Front skin for the left hip of a humanoid, 50 a year. From the hip's centre, x outboard, y back, z up:

- It rides on a yoke plate, front face y = −60, 15 mm thick, with two 3.4 mm holes at x = ±18, z = −72. A lead and plug hang before the yoke on x = 0, out to y = −69.
- Behind the yoke, the hip bracket fills x = −60 to 52, z = −58 to 76, y from −44 back. It tilts about y, 20° as the leg goes inward and 45° as it goes outward.
- The pelvis frame lies inboard of x = −61, within 82 mm of the x axis, its screw heads within 85 mm. The leg swings 110° forward and 30° back past it.
- The thigh's cover turns ±45° below: top rim z = −135.5, x = −76 to 74, y = −77 to 74.
- A rear cover meets this one at y = 5, with screws pointing forward at x = ±52, z = −104.

No screws in view.

The part is mostly what the moving neighbours leave over, so it is printed, which makes awkward hollows cheap. ABS, 2.5 mm thick, sanded and painted.

The front stands at about y = −80, and its inside clears the plug by roughly 8 mm. Two posts reach back to the yoke. Long tapping screws come through the yoke from behind, so none shows. Two more posts, ribbed to the side walls, take the rear cover's screws.

From y = −46 back, a wedge-shaped hollow lets the hip bracket tilt inside the cover. On the inner side a round clearance of 87 mm radius about the swing axis passes the pelvis frame. The same cut is repeated turned by 10°, for when the leg swings inward. Alone that is too little for the 20° asked: past about 14° the flat underside of the pelvis frame, at z = −68 and out to y = −45, would run into the inner wall, by 9 mm at the full 20°. So a flat cut, turned by the full 20° and 3 mm clear of that underside, takes the inner wall away down to about z = −100 from y = −52 back to the seam. Above it a gap up to z = −28 passes the frame's round front edge. The rear cover's designer is asked for the same flat cut, back to y = 52. That frees the full 20° only while the leg is within about 4° of hanging straight. Swung further forward or back, the frame's corners dip as low as z = −113 at the inner wall and still meet the cover at 20° inward, and the seam's post at z = −104 leaves no room for a deeper cut; the controller has to allow less inward tilt there.

The lower rim copies the thigh cover's outline and stops 1.5 mm above it, so the two look like one limb with a ring seam when the leg is straight.

The part in build123d (millimetres):

```python
"""Left hip cover."""

import math
from bisect import bisect
from collections import namedtuple
from functools import cache, wraps
from itertools import accumulate
from build123d import *

X, Y, Z = Vector(1, 0, 0), Vector(0, 1, 0), Vector(0, 0, 1)
LEFT = 1
CUT, KEEP = Mode.SUBTRACT, Mode.INTERSECT
HIP = (146, 0, 0)
Motor = namedtuple("Motor", "d stack length gap_d bore rim rated peak rpm stator_grams rotor_grams")
Gears = namedtuple("Gears", "ratio width pin_circle roller throw grams")  # one cycloidal stage: ratio + 1 rollers in the ring, two opposed discs on the eccentric
Size = namedtuple("Size", "name family d motor gears bearing_bore bearing_kn pilot out_circle out_screw seat seat_circle seat_screw rear_circle rear_screw rear_angles")
MEDIUM = Size("Medium", "Medium", 100, Motor(85, 13, 24, 63, 51, 2.2, 1.4, 3.9, 2400, 334, 120), Gears(39, 15.5, 69, 3, 0.6, 420), 60, 8.7, 34, 48, 5, 7, 92, 4, 92, 4, (40, 100, 160))
LONG = MEDIUM._replace(name="Long", motor=Motor(85, 26, 37, 63, 51, 2.2, 2.6, 5.9, 2400, 560, 210))
RETAINER = 4  # depth of the output bearing under the joint module's mounting face
SLIM_BEARING = 8  # width and section of the crossed roller bearings
WEB = 6  # between gear room and motor room
CAP_DEPTH = 11
CLEAR = {2: 2.4, 2.5: 2.9, 3: 3.4, 4: 4.5, 5: 5.5, 6: 6.6}
TAPPING_PILOT = 2.3
WALL, SEAM = 2.5, 0.8
RELIEF = 0.1  # a print is so much fuller where it isn't sanded: its bearing faces are drawn back
POST_D, WELL_D, WELL_FLOOR, RIB = 10, 6.4, 3, 9
SPLIT = 5  # front and back halves meet so far behind the middle
HIP_ROWS = ((-134, -76, 74, -77, 74, 2.5, 0), (-108, -72, 74, -79, 76, (3, 2.7), -10), (-80, -64, 73, -80, 75, (3.6, 2.8), -22), (-50, -57, 71, -80, 73, (4, 2.8), -31),
            (-22, -53, 69, -79, 70, (4.2, 2.7), -37), (61, -45, 67, -78, 66, (4.4, 2.6), -42))
HIP_ENDS = dict(end=(58, "z"))
PELVIS_SIDE = (77, 85)
HIP_SEAT = -37
HIP_YOKE = (-60, -45)
UPRIGHT = Plane((0, 0, 0), x_dir=(0, 0, 1), z_dir=(0, 1, 0))  # rows: z, x0, x1, front, back, fullness, y of the widest line
LENGTHWISE = Plane((0, 0, 0), x_dir=(0, -1, 0), z_dir=(0, 0, 1))  # rows: -y, x0, x1, bottom, top, fullness, z of the widest line
SIDEWAYS = Plane.XY  # rows: x, front, back, bottom, top, fullness, z of the widest line
FAR = 600  # beyond every cover


def section(x, y0, y1, z0, z1, n, mid):
    """The outline across X at x: y0 to y1 wide at height mid, z0 to z1 high. n, above and below: 2 an ellipse, 3 full, 6 nearly square."""
    y, half, edges = (y0 + y1) / 2, (y1 - y0) / 2, []
    for high, power in zip((z1 - mid, z0 - mid), n):
        turns = [k * math.pi / 200 for k in range(201)]
        rise = [abs(math.sin(t)) ** (2 / power) if 0 < k < 200 else 0 for k, t in enumerate(turns)]
        fine = [(y + half * math.copysign(abs(math.cos(t)) ** (2 / power), math.cos(t)), mid + high * r) for t, r in zip(turns, rise)]
        run = [0, *accumulate(math.dist(a, b) for a, b in zip(fine, fine[1:]))]
        spots = [(bisect(run, s := run[-1] * k / 10) - 1, s) for k in range(1, 10)]
        inner = [[a + (b - a) * (s - run[i]) / (run[i + 1] - run[i]) for a, b in zip(fine[i], fine[i + 1])] for i, s in spots]
        ways = [Vector(0, 0, math.copysign(run[-1] / 10, way * high)) for way in (1, -1)]
        edges.append(Edge.make_spline([Vector(x, *p) for p in (fine[0], *inner, fine[-1])], ways, parameters=list(range(11)), scale=False))
    return Wire(edges)


def rounded(row, depth, how):
    """Rows that close an end over depth: as a "dome", as a "chin" near the front, as a barrel about "y" or "z", or "flat" with an edge of that radius."""
    x, y0, y1, z0, z1, n, mid = row
    y, z, out = (y0 + y1) / 2, z0 + 0.18 * (z1 - z0) if how == "chin" else mid, []
    for f in (0.12, 0.2, 0.3, 0.4, 0.5, 0.6, 0.7, 0.8, 0.87, 0.93, 0.97, 0.99, 1):
        fy, fz = {"y": (1 - (1 - f) ** 2 * 0.7, f), "z": (f, 1 - (1 - f) ** 3 * 0.6), "flat": (1, 1)}.get(how, (f, f))
        edge = abs(depth) * (1 - f) * (how == "flat")
        out.append((x + depth * (1 - math.sqrt(1 - f * f)), y + (y0 - y) * fy + edge, y + (y1 - y) * fy - edge, z + (z0 - z) * fz + edge, z + (z1 - z) * fz - edge, n, z + (mid - z) * fz))
    return out


def even(rows):
    """Rows at even steps, on curves that pass through the given ones and never overshoot them."""
    flat = [(*r[:5], *(r[5] if isinstance(r[5], tuple) else (r[5], r[5])), r[6]) for r in rows]
    steps = [math.hypot(b[0] - a[0], max(abs(v - u) for u, v in zip(a[1:5], b[1:5]))) for a, b in zip(flat, flat[1:])]
    rates = [[(v - u) / h for u, v in zip(a, b)] for a, b, h in zip(flat, flat[1:], steps)]
    slopes = [rates[0], *([2 * p * q / (p + q) if p * q > 0 else 0 for p, q in zip(a, b)] for a, b in zip(rates, rates[1:])), rates[-1]]
    out, count = [], min(max(round(sum(steps) / 17), 12), 24)
    for i in range(count):
        s, k = i * sum(steps) / (count - 1), 0
        while k < len(steps) - 1 and s > steps[k]:
            s, k = s - steps[k], k + 1
        t, h = s / steps[k], steps[k]
        r = [(1 + 2 * t) * (1 - t) ** 2 * a + t * (1 - t) ** 2 * h * p + t * t * (3 - 2 * t) * b + t * t * (t - 1) * h * q for a, b, p, q in zip(flat[k], flat[k + 1], slopes[k], slopes[k + 1])]
        out.append((*r[:5], (r[5], r[6]), r[7]))
    return out


@cache
def laid(rows, wall=0, start=None, end=None):
    """The rows of a body, or with a wall those of the room inside it, which runs past an open end."""
    if wall:
        near = [(rows[max(k - 1, 0)], rows[min(k + 1, len(rows) - 1)]) for k in range(len(rows))]
        rows = [(r[0], *(r[i] + wall * math.hypot(1, (b[i] - a[i]) / (b[0] - a[0])) * (1 if i % 2 else -1) for i in range(1, 5)), *r[5:]) for r, (a, b) in zip(rows, near)]
    rows = list(rows)
    for way, how in ((1, start), (-1, end)):
        first, *rest = rows[::way]
        first = (first[0] + way * (wall if how else -(wall > 0)), *first[1:])
        rows = ((rounded(first, way * max(how[0] - wall, 1), how[1]) if how else [first]) + rest)[::way]
    return even(rows)


@cache
def body(rows, wall=0, start=None, end=None, along="z"):
    """A smooth solid through rows. start, end: (depth, how) closes that end."""
    at = {"z": UPRIGHT, "y": LENGTHWISE, "x": SIDEWAYS}[along]
    return Solid.make_loft([at * section(*r) for r in laid(rows, wall, start, end)])


def block(x=(-FAR, FAR), y=(-FAR, FAR), z=(-FAR, FAR)):
    """A box between the given faces."""
    return Solid.make_box(x[1] - x[0], y[1] - y[0], z[1] - z[0], Plane((x[0], y[0], z[0])))


def rod(d, start, way, length=FAR):
    """A cylinder from start along way."""
    return Solid.make_cylinder(d / 2, length, Plane(start, z_dir=way))


def drum(d, x0, x1, edges=(0, 0), y=0, z=0):
    """A barrel about a line along x, with an edge radius at each end."""
    solid = rod(d, (x0, y, z), X, x1 - x0)
    for k, r in zip((0, -1), edges):
        if r:
            solid = solid.fillet(r, solid.edges().filter_by(GeomType.CIRCLE).group_by(Axis.X)[k])
    return solid


def prism(way, runs, span=(-FAR, FAR)):
    """An outline drawn through along "x" (points y, z), "y" (x, z) or "z" (x, y). A point is a corner, a list of points a curve."""
    k = "xyz".index(way)
    lift = lambda p: Vector(*p[:k], span[0], *p[k:])
    runs = [[lift(p) for p in (run if isinstance(run, list) else [run])] for run in runs]
    edges = []
    for run, after in zip(runs, runs[1:] + runs[:1]):
        edges += [Edge.make_spline(run)] if len(run) > 1 else []
        edges += [Edge.make_line(run[-1], after[0])] if (run[-1] - after[0]).length > 0 else []
    return Solid.extrude(Face(Wire(edges)), (X, Y, Z)[k] * (span[1] - span[0]))


def handed(make):
    """A piece drawn for the left side; any other side gives its mirror image."""
    left = cache(make)

    @wraps(make)
    def piece(side=LEFT):
        return left() if side == LEFT else mirror(left(), about=Plane.YZ)

    return piece


Levels = namedtuple("Levels", "out bearing gears web stack rotor end rear")


def levels(size):
    """z of the output face, and of the rear side of each thing in the stack."""
    motor = size.motor
    bearing = -RETAINER - SLIM_BEARING
    gears = bearing - size.gears.width
    stack = gears - WEB - 1 - (motor.length + motor.stack) / 2
    end = gears - WEB - 1 - motor.length - 2.5
    return Levels(size.seat + 1, bearing, gears, gears - WEB, stack, stack - 2, end, end - CAP_DEPTH)


Fix = namedtuple("Fix", "at way m reach", defaults=(3, FAR))  # a cover screw: where the cover bears, the way out through it, its thread, the pillar's length


def foot_of(fix):
    return Vector(fix.at) + fix.way * RELIEF


def shell(outer, rooms, wells=(), posts=(), keep=None):
    """The outer bodies less their rooms, with wells for screw heads and posts for tapping screws; keep is the side of a seam."""
    pillars = [rod(POST_D * f.m / 3, foot_of(f), f.way, f.reach) for f in (*wells, *posts)]
    with BuildPart() as cover:
        for solid in outer:
            add(solid)
        if keep:
            add(keep.fuse(*pillars) if pillars else keep, mode=KEEP)
        for room in rooms:
            add(room.cut(*pillars) if pillars else room, mode=CUT)
        bores = [rod(CLEAR[f.m], Vector(f.at) - f.way, f.way, WELL_FLOOR * f.m / 3 + 1).fuse(rod(WELL_D * f.m / 3 + 0.3 * (f.m < 3), Vector(f.at) + f.way * (WELL_FLOOR * f.m / 3 - RELIEF), f.way)) for f in wells]
        bores += [rod(TAPPING_PILOT, Vector(f.at) - f.way, f.way, 12) for f in posts]
        if bores:
            add(bores, mode=CUT)
    return cover.part


def ribs(fixes):
    """They tie pillars along y to the side wall"""
    return [block(sorted((x, math.copysign(FAR, x))), sorted((y + way.Y * RELIEF, way.Y * FAR)), (z - RIB / 2, z + RIB / 2)) for (x, y, z), way, *_ in fixes]


def facing(fixes):
    """The same screws, seen from the piece that they go into."""
    return [Fix(f.at, -f.way, f.m) for f in fixes]


FRONT_HALF = block(y=(-FAR, SPLIT - SEAM / 2))
HIP_POSTS = [Fix((x, HIP_YOKE[0], z), -Y) for x, z in ((-18, -72), (18, -72))]
HIP_SEAM = [Fix((x, SPLIT, -104), Y) for x in (-52, 52)]


def hip_half(keep, seam, wells, posts):
    swing = prism("y", [(0, 0), (120, 84), (0, 140), (-140, 0), (-92, -76), (-36, -78)], (HIP_YOKE[1] - 1, HIP_SEAT - levels(LONG).rear + 6))  # where the hip bracket and the roll module pass
    frame = drum(2 * 87, -FAR, PELVIS_SIDE[1] - HIP[0] + 2)  # where the pelvis frame passes
    with BuildPart() as half:
        add(shell([body(HIP_ROWS, **HIP_ENDS)], [body(HIP_ROWS, WALL, **HIP_ENDS).cut(*ribs(seam))], wells, posts, keep))
        add(swing, mode=CUT)
        add(frame, mode=CUT)
        add(Rot(0, -10, 0) * (frame & block(y=(-60, 60))), mode=CUT)  # and when the leg swings in
        add(Rot(0, -20, 0) * block((-FAR, PELVIS_SIDE[1] - HIP[0] + 2), (-52, 52), (-71, -40)), mode=CUT)  # the frame's flat underside, with the leg fully in
        add(block((-FAR, -44), (-60, 60), (-70, -28)), mode=CUT)  # and its round front edge
    return half.part


@handed
def make_hip_cover():
    return hip_half(FRONT_HALF, facing(HIP_SEAM), (), HIP_POSTS + facing(HIP_SEAM))


result = make_hip_cover(LEFT)
```
